Drone crews strap a battery to this tray and slide it into the aircraft from behind. From the bay's centre (x across, y rearward), two fixed tracks have inner faces at x = ±68 and grooves 7 mm deep and 2.4 mm high, and end at y = ±108. A sprung 4 mm pin at y = 0 reaches in from one side as far as x = 71.5 and must lock the tray; it draws back 4 mm. Packs are 194 mm long and either 74 mm wide, 2 kg, or 112 mm wide, 4 kg, held by two 20 mm straps at y = ±50, with 8 mm free underneath. At full thrust the heavy pack presses down with 226 N. Rain gets in, and 500 are needed a year.

A flat tray that slides edge-on in two grooves can be routed from sheet. Phenolic laminate 2 mm thick runs freely in the 2.4 mm grooves and doesn't conduct under the pack.

The width is 149.2 mm, which leaves 0.4 mm at the bottom of each groove. The front corners are cut back to find the tracks. At the rear, ears reach out to x = ±80 and stop on the tracks' ends; small reliefs at their roots let them seat flat.

Each edge has a notch 5.4 mm wide for the pin, square at the mouth so that it can't push the pin out. With two notches the tray locks either way up.

Slots at x = ±38 and ±57 keep the straps close to either pack. There is also a 44 × 56 mm window in the middle and a 40 × 9 mm slot at the rear. Even without the pack's own stiffness, 226 N bends the board to about 46 MPa across the windows.

The part in CadQuery (millimetres):

```python
"""Battery board."""

import cadquery as cq

HOLDER_X = 68
TRACK_HALF = 108
TRAY_T, TRAY_HALF, TRAY_FRONT, TRAY_EAR = 2, HOLDER_X + 6.6, -98, (HOLDER_X + 12, 8)
PACK = (74, 194, 58)
STRAP_Y = 50
STRAP_W = 20
WIDE_PACK, KNOB_NOTCH = 112, 5.4  # the board takes a 16 Ah pack too


def flat_plate(outline, thickness, windows=()):
    """A flat plate: an outline with rounded corners and windows (x, y, width, length, corner radius)."""
    plate = cq.Workplane("XY").polyline(outline).close().extrude(thickness).edges("|Z").fillet(1.5)
    for x, y, w, length, r in windows:
        window = cq.Workplane("XY").center(x, y).rect(w, length).extrude(thickness).edges("|Z").fillet(r)
        plate = plate.cut(window)
    return plate


def mirrored(right):
    return right + [(-x, y) for x, y in right[::-1]]


w, ear = TRAY_HALF, TRACK_HALF
right = [(w - 6, TRAY_FRONT), (w, TRAY_FRONT + 10), (w, ear), (TRAY_EAR[0], ear), (TRAY_EAR[0], ear + TRAY_EAR[1])]
slots = [(s * (pack / 2 + 1), y, 4, STRAP_W + 5, 1.6) for pack in (PACK[0], WIDE_PACK) for s in (1, -1) for y in (STRAP_Y, -STRAP_Y)]
notches = [(s * w, 0, 11, KNOB_NOTCH, 1.5) for s in (1, -1)]  # square at the mouth, so that they can't cam the pin out
reliefs = [(s * (w + 0.5), ear - 2, 6, 4, 1.5) for s in (1, -1)]  # the ears seat flat on the ends of the tracks

result = flat_plate(mirrored(right), TRAY_T, windows=slots + notches + reliefs + [(0, 0, 44, 56, 8), (0, ear - 1, 40, 9, 4)])
```
